This is the body of a shallow drawer for ampoules and syringes in an emergency cart; 6,000 a year. Datum: the drawer's middle, its top line, and the rear face of its front panel.

- Drawers repeat every 80 mm. The next one's rim is 85 mm down, and the top of its pull, over which this drawer opens, is 80 mm down.
- Slide rails, 35 mm high, stand 248.9 mm out on each side, centred 28 mm down. Rivets sit 41 and 371 mm behind the front panel. The slides tolerate only 0.4 mm either way.
- Front panel and pull take 4.2 mm screws from inside, at (±70, -15), (±200, -15) and (±200, -49).
- A lock catch, 3.4 mm thick, stands 12 mm behind the front panel on the right, from 240 mm out to the column. Its top rises from 64.5 to 54.6 mm down and must then hold the drawer against 150 N.
- Cross dividers, 446 x 56 x 2 mm, stand upright at any step of 25 mm.

It carries 10 kg and items 50 mm high.

At 6,000 a year an ABS moulding pays, and it can form rail seats, lock notch and divider guides in one piece. Walls are 3 mm with 0.7 degrees of draft; the skirts are 2.5 mm at the rails and 2.1 mm at their lower edge.

The tub is 461 mm wide. A broad rim carries a skirt on each side out to the rails and down to 62 mm, so that the unlocked catch passes 2.5 mm below. A notch, 8 x 10 mm, in the right skirt receives the raised catch.

A moulding this wide won't hold 0.4 mm. Each rivet therefore has a 1 mm pad on a band between two slots, 46 mm long, which gives sideways.

The floor's top is 64 mm down, leaving 59 mm inside. Ribs 9 mm deep, in a grid of about 58 x 50 mm, stiffen it and end 9 mm above the next rim, but only 4 mm above the next pull, which they pass as the drawer opens. With its edges free to tilt, the floor would sag about 3.7 mm under an even 10 kg. The walls hold it to less, but ABS creeps, so a first moulding must stand loaded for some weeks and still clear the pull. Pairs of wall ribs overlap the dividers' ends by 8 mm, more than the 3.8 mm of end play. Screw holes are 5.6 mm, to forgive scatter. Slides in the mould form the skirts and front holes.

CAD program (build123d, mm):

```python
"""Shallow tub. The drawer's middle is x = 0 and its top line z = 0; the front panel's rear face is y = -210."""

import math
from build123d import *

BAY = 262
BACK_GROOVE = 4
BACK_Y = 200
SCREW_PILOT = 3.3
BOSS = 8.4
RIVET_HOLE = 4.1
SLIDE_T = 13.1
SLIDE_FRONT = -204
PAD_D, PAD_H, BAND_L, BAND_H, BAND_SLOT = 12, 1, 46, 15, 2  # the sprung seats of the inner rails
DRAWER_HOLES = (35, 365)
SHALLOW, MEDIUM, DEEP = 80, 120, 240
PITCHES, FIRST_DRAWER, DRAWER_GAP = (SHALLOW, SHALLOW, MEDIUM, MEDIUM, DEEP), 821, 2.5
DRAWN_OUT = ((0, 0), (130, 200), (200, 340), (0, 0), (0, 0))  # middle rail, drawer
DRAWER_TOPS = [FIRST_DRAWER - sum(PITCHES[:k]) for k in range(len(PITCHES))]
SKIN, FRONT_W, FRONT_BACK, FRONT_Y, FRONT_BOW = 2.5, 520, -210, -238, 3400
SCOOP_Z, SCOOP_EDGE, SCOOP_DEEP, SCOOP_LEAN, SCOOP_R = -65, 310, 23, 25, 10
PULL_T = 3
TUB_W, TUB_L, TUB_RIM, TUB_WALL, TUB_DRAFT = 461, 400, -5, 3, 0.7
TUB_Y, TUB_X, SKIRT_LOW, SLIDE_Z = FRONT_BACK + TUB_L / 2, BAY - SLIDE_T - PAD_H, -62, -28
FRONT_SCREW_X, GRIP_SCREW_X, PULL_SCREW_Z = 200, 70, -15
SLEEVE, FRONT_HOLE = 11.2, 5.6  # wide enough for the mouldings' scatter
FLOOR_RIB, FLOOR_CELLS = 9, 8  # ribs keep a loaded floor clear of the drawer below
STRIP_HELD = 8
CROSS_L = 446
LONG_PITCH = 25
STRIP_H = {SHALLOW: 56, MEDIUM: 96, DEEP: 96}
STATIONS = [(k - 6.5) * LONG_PITCH for k in range(14)]
BAR_Y = BACK_GROOVE / 2 - BACK_Y
NOTCH = (8, 10)


def tan(degrees):
    return math.tan(math.radians(degrees))


def level(at, z0, z1):
    """The plane at z0 that looks toward z1."""
    return Plane((*at, z0), x_dir=(1, 0, 0), z_dir=(0, 0, z1 - z0))


def block(length, width, radius, z0, z1, draft, at=(0, 0)):
    """A block with round corners that narrows from z0 toward z1."""
    with BuildPart() as part:
        with BuildSketch(level(at, z0, z1)):
            RectangleRounded(length, width, radius) if radius else Rectangle(length, width)
        extrude(amount=abs(z1 - z0), taper=draft)
    return part.part


def peg(diameter, z0, z1, draft=0, at=(0, 0)):
    """A round boss that narrows from z0 toward z1."""
    with BuildPart() as part:
        with BuildSketch(level(at, z0, z1)):
            Circle(diameter / 2)
        extrude(amount=abs(z1 - z0), taper=draft)
    return part.part


def rod(diameter, start, way, length):
    return Solid.make_cylinder(diameter / 2, length, Plane(start, z_dir=way))


def lean(z):
    """How far a tub's wall stands in at the height z."""
    return (TUB_RIM - z) * tan(TUB_DRAFT)


def tub_floor(pitch):
    return 4 - pitch + FLOOR_RIB + TUB_WALL


def front_screws(pitch):
    return [(side * x, z) for x, z in ((GRIP_SCREW_X, PULL_SCREW_Z), (FRONT_SCREW_X, PULL_SCREW_Z), (FRONT_SCREW_X, 31 - pitch)) for side in (-1, 1)]


TUB_RIVETS = [((side * (TUB_X + PAD_H), SLIDE_FRONT + y, SLIDE_Z), (-side, 0, 0)) for side in (-1, 1) for y in DRAWER_HOLES]


def band_slots(rivets):
    """Each rivet's pad stands on a band between two slots, which gives sideways and takes up the moulding's scatter"""
    with BuildPart() as slots:
        with BuildSketch(*[Plane(mouth, x_dir=(way[1], way[0], 0), z_dir=way) for mouth, way in rivets]), GridLocations(0, BAND_H + BAND_SLOT, 1, 2):
            SlotOverall(BAND_L, BAND_SLOT)
        extrude(amount=PAD_H + SKIN + 1)
    return slots.solids()


def rail_seats(body, rivets, drilled):
    with BuildPart() as seated:
        add([body, *[rod(PAD_D, mouth, way, PAD_H + 1) for mouth, way in rivets]])
        add(band_slots(rivets), mode=Mode.SUBTRACT)
        if drilled:
            add([rod(RIVET_HOLE, mouth, way, PAD_H + SKIN + 1) for mouth, way in rivets], mode=Mode.SUBTRACT)
    return seated.part


def lock_notch():
    """In the right skirt; the lock bar's catch rises into it"""
    return block(10, NOTCH[0], 0, SKIRT_LOW, SKIRT_LOW + NOTCH[1], 0, (TUB_X + 1, BAR_Y))


def tub_front_holes(pitch):
    return [rod(FRONT_HOLE, (x, FRONT_BACK + lean(z) + TUB_WALL + 1, z), (0, -1, 0), 30) for x, z in front_screws(pitch)]


def floor_cells(pitch):
    """The room between the ribs under a tub's floor."""
    under, at = tub_floor(pitch) - TUB_WALL, (0, TUB_Y)
    low = under - FLOOR_RIB
    inset = lean(low) + TUB_WALL
    with BuildPart() as cells:
        add(block(TUB_W - 2 * inset, TUB_L - 2 * inset, 9 - inset, low, under, 1, at))
        shares = [k / FLOOR_CELLS - 0.5 for k in range(1, FLOOR_CELLS)]
        add([block(2, TUB_L, 0, under, low, 1, (share * TUB_W, TUB_Y)) for share in shares], mode=Mode.SUBTRACT)
        add([block(TUB_W, 2, 0, under, low, 1, (0, TUB_Y + share * TUB_L)) for share in shares], mode=Mode.SUBTRACT)
        add(peg(6, under, low, 1, at), mode=Mode.SUBTRACT)
    return cells.solids()


def make_tub(pitch, drilled=True):
    floor, at = tub_floor(pitch), (0, TUB_Y)
    inner, outer = TUB_W / 2 - lean(SKIRT_LOW), TUB_X - SKIN + (SLIDE_Z - SKIRT_LOW) * tan(TUB_DRAFT)
    cell = (TUB_L - 2 * lean(SKIRT_LOW) - 2) / 3
    with BuildPart() as room:
        add(block(TUB_W - 2 * TUB_WALL, TUB_L - 2 * TUB_WALL, 6, TUB_RIM, floor, TUB_DRAFT, at))
        fillet(room.faces().sort_by(Axis.Z)[0].edges(), 1.5)
        rib = block(15, 2.8, 0, floor, floor + STRIP_H[pitch] - 3, 0.55)
        with Locations(*[(side * (CROSS_L / 2 - STRIP_HELD + 7.5), TUB_Y + y + dy) for side in (-1, 1) for y in STATIONS for dy in (-2.6, 2.6)]):
            add(rib, mode=Mode.SUBTRACT)  # pairs of ribs hold the cross dividers
    with BuildPart() as tub:
        add(block(TUB_W, TUB_L, 9, TUB_RIM, floor - TUB_WALL - FLOOR_RIB, TUB_DRAFT, at))
        fillet(tub.faces().sort_by(Axis.Z)[0].edges(), 1.5)
        with BuildSketch(Plane.YZ), Locations((TUB_Y, TUB_RIM)):  # the wide rim, whose skirts carry the slides
            Trapezoid(TUB_L, TUB_RIM - SKIRT_LOW, 90 - TUB_DRAFT, rotation=180, align=(Align.CENTER, Align.MIN))
        extrude(amount=TUB_X, both=True)
        add([block(outer - inner, cell - 2, 0, SKIRT_LOW, TUB_RIM - TUB_WALL, TUB_DRAFT, (side * (inner + outer) / 2, TUB_Y + k * cell))
             for side in (-1, 1) for k in (-1, 0, 1)], mode=Mode.SUBTRACT)
        add([room.part, lock_notch(), *floor_cells(pitch), *tub_front_holes(pitch)], mode=Mode.SUBTRACT)
    return rail_seats(tub.part, TUB_RIVETS, drilled)


def bow(inset):
    """All that lies behind the bowed face of a drawer front."""
    with BuildPart() as room:
        with BuildSketch(Plane.XY.offset(20)):
            with Locations((0, FRONT_Y + FRONT_BOW)):
                Circle(FRONT_BOW - inset)
            with Locations((0, FRONT_BACK)):
                Rectangle(FRONT_W + 20, 100, mode=Mode.INTERSECT)
        extrude(amount=-300)
    return room.part


def scoop(grow):
    """The hollow for the fingers, which reaches up behind the pull."""
    with BuildPart() as hollow:
        with BuildSketch(Plane((0, FRONT_Y - PULL_T, SCOOP_Z + SCOOP_EDGE), z_dir=(0, 1, 0))):
            Circle(SCOOP_EDGE + PULL_T * tan(SCOOP_LEAN) + grow / math.cos(math.radians(SCOOP_LEAN)))
        extrude(amount=PULL_T + SCOOP_DEEP + grow, taper=SCOOP_LEAN)
        fillet(hollow.faces().sort_by(Axis.Y)[-1].edges(), SCOOP_R + grow)
    return hollow.part


def front_form(pitch, inset, scooped=True):
    height = pitch - DRAWER_GAP - SKIN
    with BuildPart() as form:
        with BuildSketch(Plane.XZ.offset(-FRONT_BACK)), Locations((0, -SKIN - height / 2)):
            RectangleRounded(FRONT_W - 2 * inset, height - 2 * inset, 4 - inset)
        extrude(amount=40, taper=1)
        add(bow(inset), mode=Mode.INTERSECT)
        if scooped:
            add(scoop(inset), mode=Mode.SUBTRACT)
    return form.part


def front_boss(diameter, x, z, draft, inset):
    """A boss from the inside of the bowed face back to the tub's leaning wall."""
    with BuildPart() as boss:
        add(Plane.XZ * peg(diameter, -FRONT_Y, -FRONT_BACK - 4, draft, (x, z)))
        add(bow(inset), mode=Mode.INTERSECT)
        split(bisect_by=Plane((0, FRONT_BACK, TUB_RIM), z_dir=(0, -1, -tan(TUB_DRAFT))))
    return boss.part


def front_pilot(x, z, inset):
    """A boss's core hole, down to the inside of the bowed face."""
    return (Plane.XZ * peg(SCREW_PILOT + 0.2, -FRONT_BACK - 4, -FRONT_Y, 0.55, (x, z))) & bow(inset)


def make_front(pitch):
    with BuildPart() as front:
        add(front_form(pitch, 0))
        add(front_form(pitch, SKIN), mode=Mode.SUBTRACT)
        for x, z in front_screws(pitch):
            if z == PULL_SCREW_Z:  # a sleeve for the pull's boss
                add(front_boss(SLEEVE + 3.6, x, z, 0.6, 1) - scoop(1))
                add(Plane.XZ * peg(SLEEVE, -FRONT_Y, -FRONT_BACK - 4, 0.6, (x, z)), mode=Mode.SUBTRACT)
            else:
                add(front_boss(BOSS + 0.4, x, z, 0.6, 1))
                add(front_pilot(x, z, SKIN), mode=Mode.SUBTRACT)
    return front.part


drawer_places = [Pos(0, -out, z) for z, (_, out) in zip(DRAWER_TOPS, DRAWN_OUT)]
drawers = list(zip(PITCHES, drawer_places))
tubs, fronts = ({pitch: make(pitch) for pitch in set(PITCHES)} for make in (make_tub, make_front))

result = [tubs[pitch] for pitch, at in drawers[:2]][0]
```
